This is the front housing and instrument panel of a glass lifter, about 300 a year. Origin is the rotation axis on its front face; X right, Y up, depths behind the face.

A 196 mm hub disc turns through the middle. Four 60 mm square arms leave along the diagonals, their fronts 18 mm deep. An equipment tray, 626 mm square with its corners cut off, closes the back at 90 mm; M5 screws join it on all four sides, 45 mm each side of centre, 72 mm deep. One M5 screw holds the face at (168, 261).

Panel threads: gauge 64 mm at (42, -226), meter 44 mm at (-55, -226), toggle 12 mm at (-73, -284), lamps 22 mm at x = -30, 20 and 70 on that line. A valve hangs below on M5 screws at x = ±68 and ±80, 46 mm deep. A sounder sits inside at (222, -85), 47 mm deep, and must be heard outside. A handrail runs round the housing except below, 731 mm across inside. Expect rain and knocks.

Arms leave at the corners, so the cover is an octagon with only its four square sides folded back. The slanted sides stay open, and the arms can slide and be serviced without cut-outs. The price is that rain can get in there, so electrics behind it need their own sealing.

One 2 mm sheet of 5052 does it. This alloy folds without cracking and stays light, and the four 260 mm wide flanges stiffen the face. It measures 631 mm across the flats, goes over the tray and stays about 50 mm inside the handrail. At 630 mm it would have no play on the tray: it would be 626 mm wide inside, just as the tray is outside, which leaves nothing for paint and the folds' tolerance. The 627 mm it has inside give 0.5 mm of play on each side, which the screws draw in. The flanges reach 90 mm back to meet the tray; those at top and bottom narrow toward the back.

Every opening is cut by laser in the flat sheet: a 206 mm eye that clears the hub disc by 5 mm, panel holes 0.5 mm over their threads, 5.8 mm screw holes and a 76 x 14 mm slot for the sounder. No tooling is needed.

The part in build123d (millimetres):

```python
"""Cover. Its face is z = 0; the four square sides fold back, the slanted ones stay open for the arms."""

import math
from build123d import *

M5_CLEAR = 5.8
TUBE = 60
DISC_D = 196
ARM_ANGLES = (45, 135, 225, 315)
ARM_H = 78
ARM_BACK = ARM_H - TUBE / 2
TRAY_BOSS_T = 10
FACE_SCREW = (303, 66)
COVER_FLAT, COVER_SLANT, COVER_CORNER, COVER_FLANGE_W = 315.5, 322, 30, 260  # 0.5 of play on each side of the 626 wide tray
COVER_H, COVER_T = 126, 2  # the same sheet as the tray
COVER_EYE = DISC_D + 10
COVER_TAPER_FROM, COVER_TAPER_W = 10, 130  # top and bottom sides narrow toward the back
COVER_SCREW_AT, COVER_SCREW_H = 45, 54
GAUGE_AT, GAUGE_D = (42, -226), 64
METER_AT, METER_D = (-55, -226), 44
TOGGLE_AT = (-73, -284)
TOGGLE_D = 12
LAMPS_AT, LAMP_D = [(-30 + 50 * k, TOGGLE_AT[1]) for k in range(3)], 22
PANEL_HOLES = [((0, 0), COVER_EYE), *((at, d + 0.5) for at, d in [(GAUGE_AT, GAUGE_D), (METER_AT, METER_D), (TOGGLE_AT, TOGGLE_D), *((at, LAMP_D) for at in LAMPS_AT)])]
VENT_L, VENT_W, VENT_H = 76, 14, 108
TRAY_T = 2
TRAY_FACE = ARM_BACK - TRAY_BOSS_T
TRAY_H = TRAY_FACE - TRAY_T
COVER_DEPTH = COVER_H - TRAY_H
VALVE_H = 80
VALVE_SPAN = 45
BRACKET_SCREWS = (23, 35)
VALVE_SCREWS = [side * (VALVE_SPAN + x) for side in (-1, 1) for x in BRACKET_SCREWS]


def bent_section(plane, middle, t, r):
    """Sheet of thickness t along its middle line, bent with the inside radius r."""
    with BuildSketch(plane) as section:
        with BuildLine():
            FilletPolyline(*middle, radius=r + t / 2)
        trace(line_width=t)
    return section.sketch


def octagon(flat, slant, corner):
    """A square with its corners cut off; flat and slant are measured from the middle."""
    with BuildSketch() as outline:
        Rectangle(2 * flat, 2 * flat)
        Rectangle(2 * slant, 2 * slant, rotation=45, mode=Mode.INTERSECT)
        fillet(outline.vertices(), corner)
    return outline.sketch


def turned(point, angle):
    a = math.radians(angle)
    return (point[0] * math.cos(a) - point[1] * math.sin(a), point[0] * math.sin(a) + point[1] * math.cos(a))


FACE_SCREW_AT = turned(FACE_SCREW, ARM_ANGLES[0])
COVER_HOLES = [*PANEL_HOLES, (FACE_SCREW_AT, M5_CLEAR)]

edge, middle = COVER_FLAT - 2 * COVER_T, COVER_FLAT - COVER_T / 2
with BuildPart() as cover:
    extrude(octagon(edge, COVER_SLANT, COVER_CORNER), -COVER_T)
    for angle in range(0, 360, 90):
        fold = [(edge - 5, -COVER_T / 2), (middle, -COVER_T / 2), (middle, -COVER_DEPTH)]
        extrude(bent_section(Plane.XZ.rotated((0, 0, angle)), fold, COVER_T, COVER_T), COVER_FLANGE_W / 2, both=True)
    with BuildSketch(Plane.XZ.offset(edge), Plane.XZ.offset(-COVER_FLAT)):
        Polygon((COVER_FLANGE_W / 2, -COVER_TAPER_FROM), (COVER_TAPER_W / 2, -COVER_DEPTH), (COVER_FLANGE_W / 2, -COVER_DEPTH), align=None)
        mirror(about=Plane.YZ)
    extrude(amount=2 * COVER_T, dir=(0, -1, 0), mode=Mode.SUBTRACT)
    for at, d in COVER_HOLES:
        with Locations(at):
            Hole(d / 2)
    with BuildSketch(Plane.XZ, Plane.YZ):
        with Locations(*[(side * COVER_SCREW_AT, COVER_SCREW_H - COVER_H) for side in (-1, 1)]):
            Circle(M5_CLEAR / 2)
    extrude(amount=COVER_FLAT, both=True, mode=Mode.SUBTRACT)
    with BuildSketch(Plane.XZ):  # bottom side: the valve's brackets
        with Locations(*[(x, VALVE_H - COVER_H) for x in VALVE_SCREWS]):
            Circle(M5_CLEAR / 2)
    extrude(amount=COVER_FLAT, mode=Mode.SUBTRACT)
    with BuildSketch(Plane.YZ):  # right side: the sounder's vent
        with Locations((0, VENT_H - COVER_H)):
            SlotOverall(VENT_L, VENT_W)
    extrude(amount=COVER_FLAT, mode=Mode.SUBTRACT)

result = cover.part
```
